Bare nylon is hard on the fingers during an hour of cutting, so the finger loop of these shears gets a soft lining. The nylon loop is 12 mm thick. Its edge on both faces encloses about 77 x 30 mm, and a low ridge runs round its inside at mid-height. On the underside the handle has a pocket 5.9 mm deep at the neck and tail of the loop, joined to a slot 2.8 mm wide and 8.5 mm deep that runs forward into the neck; both must end up closed and smooth. Three or four fingers need at least 55 x 20 mm overall and press with up to 150 N in all. The lining must stay put with damp hands. Plan for 200,000 a year.

TPE of a grade that bonds to nylon is moulded straight into the finished handle, so there is nothing to glue or stretch into place. The ridge at mid-height keys it as well as the bond.

The same shot runs into the pocket and the neck slot and fills them flush, which closes the underside without a separate cover.

The opening is about 65 x 24 mm overall. It is narrowest at mid-height and curves outward to both faces, so the fingers meet a rounded surface and the two mould cores can draw. Next to the handle's edge the liner first lies flush for 30% of the way in, which gives the mould a clean place to shut off. Spread over some 60 x 12 mm, 150 N is about 0.2 MPa, which a soft grade takes easily.

The part in CadQuery (millimetres):

```python
"""Finger liner."""

from math import atan2, degrees, hypot, radians, tan
import cadquery as cq

FORK = [(44.5, -3.8), (56, -3.3)]
HANDLE_T = 12
ROUNDING = [(0, 0), (1.6, 0.03), (3, 0.08), (4.2, 0.2), (5.1, 0.4), (5.7, 0.68), (HANDLE_T / 2, 1)]  # height, share of the way from the outline at mid-height to the one on the face
DRAFT = 1
FINGER_SEAM = [(58, -8), (60, 1.5), (77, 4), (96.5, 8.5), (114.5, 15), (129.5, 20.5), (137, 13), (131.5, -2.5), (115, -17.5), (92.5, -22.5), (71, -19)]
FINGER_OPENING = [(66, -7.5), (68.5, 0), (80, 0.5), (98, 2.5), (115, 10.5), (127, 16), (132.5, 10), (128.5, -1), (113, -15), (93, -20), (74, -16)]
KEY_SHARE = 0.1  # the handle's ridge that keys a liner reaches this far toward the opening
LAND_SHARE = 0.3  # the liner lies flush with the handle this far
FINGER_POCKET = [(56.5, 0.5), (56, -6), (56, -13), (66, -16), (76, -17), (93, -21), (114, -16), (131, -5), (140, 9), (139.5, 20), (130, 21),
                 (115, 13.5), (97, 7), (77, 2.5), (65, -10), (57.5, -9), (59, 1)]  # the bar that the fingers press stays solid at its root
POCKET_DEPTH = 5.9
CORE_W, CORE_DEPTH = 2.8, 8.5  # the slot that runs from the pocket into the neck, along the line FORK


def between(first, second, share):
    return [cq.Vector(a) + (cq.Vector(b) - cq.Vector(a)) * share for a, b in zip(first, second)]


def threes(corners):
    """Each corner between its two neighbours."""
    ring = [cq.Vector(p) for p in corners]
    return zip(ring[-1:] + ring, ring, ring[1:] + ring[:1])


def fair(corners, z):
    """A smooth closed curve inside these corners, at height z."""
    points = [(a + p * 4 + b) * (1 / 6) + cq.Vector(0, 0, z) for a, p, b in threes(corners)]
    return cq.Wire.assembleEdges([cq.Edge.makeSpline(points, periodic=True, parameters=list(range(len(points) + 1)))])


def cushion(middle, face, levels=ROUNDING):
    """A body that runs from one outline at z = 0 to another on both its flat faces."""
    half = cq.Solid.makeLoft([fair(between(middle, face, share), z) for z, share in levels])
    return cq.Workplane(obj=half).mirror("XY", union=True)


def inset(corners, distance):
    """Each corner moved inward by the distance."""
    up = cq.Vector(0, 0, 1)
    return [p + up.cross(((b - p).normalized() + (p - a).normalized()).normalized()) * distance for a, p, b in threes(corners)]


def liner_seat(seam, opening, pocket):
    floor = inset(pocket, POCKET_DEPTH * tan(radians(DRAFT)))
    return (
        cushion(between(seam, opening, KEY_SHARE), seam, [ROUNDING[0], ROUNDING[-1]])
        .union(cq.Workplane(obj=cq.Solid.makeLoft([fair(pocket, -HANDLE_T / 2), fair(floor, POCKET_DEPTH - HANDLE_T / 2)])))
    )


def grip_room(seam, opening):
    return cushion(opening, between(seam, opening, LAND_SHARE))


def neck_core():
    (x0, y0), (x1, y1) = FORK
    return (
        cq.Workplane("XY", origin=(0, 0, -HANDLE_T / 2))
        .pushPoints([((x0 + x1) / 2, (y0 + y1) / 2)])
        .slot2D(hypot(x1 - x0, y1 - y0) + CORE_W, CORE_W, degrees(atan2(y1 - y0, x1 - x0)))
        .extrude(CORE_DEPTH, taper=DRAFT)
        .faces(">Z").edges().fillet(CORE_W / 4)
    )


result = (
    liner_seat(FINGER_SEAM, FINGER_OPENING, FINGER_POCKET)
    .union(neck_core())
    .cut(grip_room(FINGER_SEAM, FINGER_OPENING))
)
```
